Background: a gripper lifts crates of up to 60 kg by their ends. This part reaches under one end and carries half the weight, even with no clamping force.

- Datum: inner face and top edge of a backing bar, 230 mm long and 50 mm high, with M6 threads 25 mm down at 0 and ±70 mm.
- A rubber pad, 224 × 50 mm and 10 mm thick, is glued on from 38 to 88 mm down. The crate's end touches it.
- The crate's underside rests 118 mm down. At least 15 mm must reach under it, and at most 20 mm, so that the open gripper clears the crate.
- Loads: 410 N down, and 730 N outwards through the pad.
- The crate scrapes the part at every grip. 40 a year are needed.

A sheet bent to an L does all of this in one piece: the web lies on the bar and the lip goes under the crate. Stainless 304 has no coating for the crates to scrape off.

The lip is 30 mm deep overall. Take off 3 mm of web and 10 mm of pad, and 17 mm reach under the crate. If the crate bears only on the lip's edge, 410 N × 27 mm on 230 × 3 mm gives 32 MPa.

The weakest line is at the bar's lower edge, where pad and lip loads add up to about 65 MPa. So 3 mm is enough, and the lip stays thin enough to slip under.

The inner bend radius is 4 mm. The pad holds the crate 10 mm off the web, clear of the bend. Three 6.6 mm holes sit above the pad. The blank is laser cut, bent once and tumbled to take off the edges.

The model, in CadQuery:

```python
"""Jaw. The backing bar's inner face lies at x = 3 and its top edge at z = -42; the crate is on the -x side."""

import cadquery as cq


def grid(us, vs):
    return [(u, v) for u in us for v in vs]


CLEAR = {3: 3.4, 4: 4.5, 5: 5.5, 6: 6.6, 8: 9, 10: 11}
JAW_L = 230
JAW_T = 3
JAW_Z = (-163, -45)
JAW_LIP = 30
JAW_HOLES = grid((-70, 0, 70), (-67,))


bottom, top = JAW_Z
inner_radius = JAW_T + 1

jaw = (
    cq.Workplane("XZ")
    .polyline(
        [
            (0, top),
            (JAW_T, top),
            (JAW_T, bottom),
            (JAW_T - JAW_LIP, bottom),
            (JAW_T - JAW_LIP, bottom + JAW_T),
            (0, bottom + JAW_T),
        ]
    )
    .close()
    .extrude(JAW_L / 2, both=True)
    .edges(cq.selectors.NearestToPointSelector((0, 0, bottom + JAW_T)))
    .fillet(inner_radius)
    .edges(cq.selectors.NearestToPointSelector((JAW_T, 0, bottom)))
    .fillet(inner_radius + JAW_T)
)

holes = cq.Workplane("YZ").pushPoints(JAW_HOLES).circle(CLEAR[6] / 2).extrude(JAW_T)

result = jaw.cut(holes)
```
